- Needed: 3,000 a year, one for each robot arm.
- It takes the torque of a servo motor to the large gear of the arm's vertical axis.
- Datum: the motor's flange face, z = 0, with the shaft towards −z.
- Motor shaft: 24 mm, from a 30 mm shoulder at z = −7 to its end at z = −40, with an 8 mm key and an M10 thread in the end.
- Mating gear: module 2, 101 teeth, 20° pressure angle, from z = −42 to −26, at 132 mm centres.
- Motor and gear go in together through a 72 mm bore.
- Peak torque 24 N m, reversing; up to 4,200 rpm, in grease.
- The shop cannot grind tooth flanks.

Centres of 132 mm with 101 teeth of module 2 leave 31 teeth here. The tip diameter is 66 mm, which passes the 72 mm bore with 3 mm all round.

Hardening after cutting would distort flanks that cannot be ground. I therefore use 42CrMo4 that is bought quenched and tempered, and hob it last, on its finished bore. At the peak the tooth force is 24 / 0.031 = 775 N. The contact stress is about 190 × 2.5 × √(775 / (16 × 62) × 1.31) = 480 MPa before load factors, and tempered flanks bear about 750 MPa.

The teeth are 21 mm wide and overlap the 16 mm gear at both ends, so small errors in height cost no contact. A 40 mm hub reaches back to the shaft's shoulder. The far end stands 3 mm beyond the shaft, so a washer under the end screw clamps the gear and not the shaft. The keyway is broached right through.

The part in FreeCAD (millimetres):

```python
"""J1 pinion."""

import math
import FreeCAD as App
import Part
from FreeCAD import Vector


def polar(radius, angle):
    return radius * math.cos(math.radians(angle)), radius * math.sin(math.radians(angle))


KEY = {14: (5, 2.3), 15: (5, 2.3), 20: (6, 2.8), 24: (8, 3.3)}  # DIN 6885 by shaft: width, depth in the hub
LEAD_IN = 0.5
BACKLASH = 0.06
J1_PINION_TEETH = (2, 31, -43, -22)  # module, teeth, start, end
J1_PINION = (-43, [(66, -22), (40, -7)], [(24, -7)])  # start, outside, inside; steps of (diameter, up to z)


def revolved(points):
    """Revolves an outline of (radius, height) about Z."""
    outline = [Vector(r, 0, z) for r, z in points]
    half = Part.Face(Part.makePolygon(outline + outline[:1]))
    return half.revolve(Vector(0, 0, 0), Vector(0, 0, 1), 360)


def stepped(start, steps, sign):
    """The (radius, z) line of a turned outside (sign 1) or inside (-1), with a lead-in on each open edge."""
    radii, ends = [d / 2 for d, _ in steps], [start] + [z for _, z in steps]
    line = []
    for k, r in enumerate(radii):
        for beside, z, inward in ((k - 1, ends[k], 1), (k + 1, ends[k + 1], -1)):
            is_open = not 0 <= beside < len(radii) or sign * (r - radii[beside]) > LEAD_IN
            line += [(r - sign * LEAD_IN, z), (r, z + inward * LEAD_IN)][::inward] if is_open else [(r, z)]
    return line


def turned(start, outside, inside):
    return revolved(stepped(start, outside, 1) + stepped(start, inside, -1)[::-1])


def keyway(shaft, start, end):
    width, depth = KEY[shaft]
    return Part.makeBox(shaft / 2 + depth, width, end - start, Vector(0, -width / 2, start))


def gap_flank(module, teeth, backlash, radii):
    """Points on one 20 degree involute flank of the tooth gap that lies on +x."""
    pitch_radius, pressure = module * teeth / 2, math.radians(20)
    points = []
    for r in radii:
        roll = math.acos(min(pitch_radius * math.cos(pressure) / r, 1))
        angle = (math.pi * module / 2 + backlash) / (2 * pitch_radius) + math.tan(roll) - roll - math.tan(pressure) + pressure
        points.append(polar(r, math.degrees(angle)))
    return points


def spline(points):
    curve = Part.BSplineCurve()
    curve.interpolate(points)
    return curve.toShape()


def gap_sketch(flank, z):
    other = [Vector(x, -y, z) for x, y in flank]
    flank = [Vector(x, y, z) for x, y in flank]
    return Part.Face(Part.Wire([
        spline(flank),
        Part.LineSegment(flank[-1], other[-1]).toShape(),
        spline(other[::-1]),
        Part.LineSegment(other[0], flank[0]).toShape(),
    ]))


def hobbed(shape, module, teeth, start, end):
    """Cuts the gaps of a spur gear, with a tooth on +x."""
    radii = [module * (teeth / 2 + h) for h in (-1.25, -0.9, -0.6, -0.2, 0.4, 1.2)]
    flank = gap_flank(module, teeth, BACKLASH * module, radii)
    gap = gap_sketch(flank, start).extrude(Vector(0, 0, end - start))
    gaps = [gap.rotated(Vector(0, 0, 0), Vector(0, 0, 1), (k + 0.5) * 360 / teeth) for k in range(teeth)]
    return shape.cut(gaps)


start, outside, inside = J1_PINION
module, teeth, teeth_start, teeth_end = J1_PINION_TEETH

# The seam of the turned faces lies in a tooth gap and in the keyway
blank = turned(start, outside, inside).rotated(Vector(0, 0, 0), Vector(0, 0, 1), 180 / teeth)
gear = blank.cut(keyway(inside[0][0], start, inside[0][1]))
gear = hobbed(gear, module, teeth, teeth_start, teeth_end)

result = gear
Part.show(result)
```
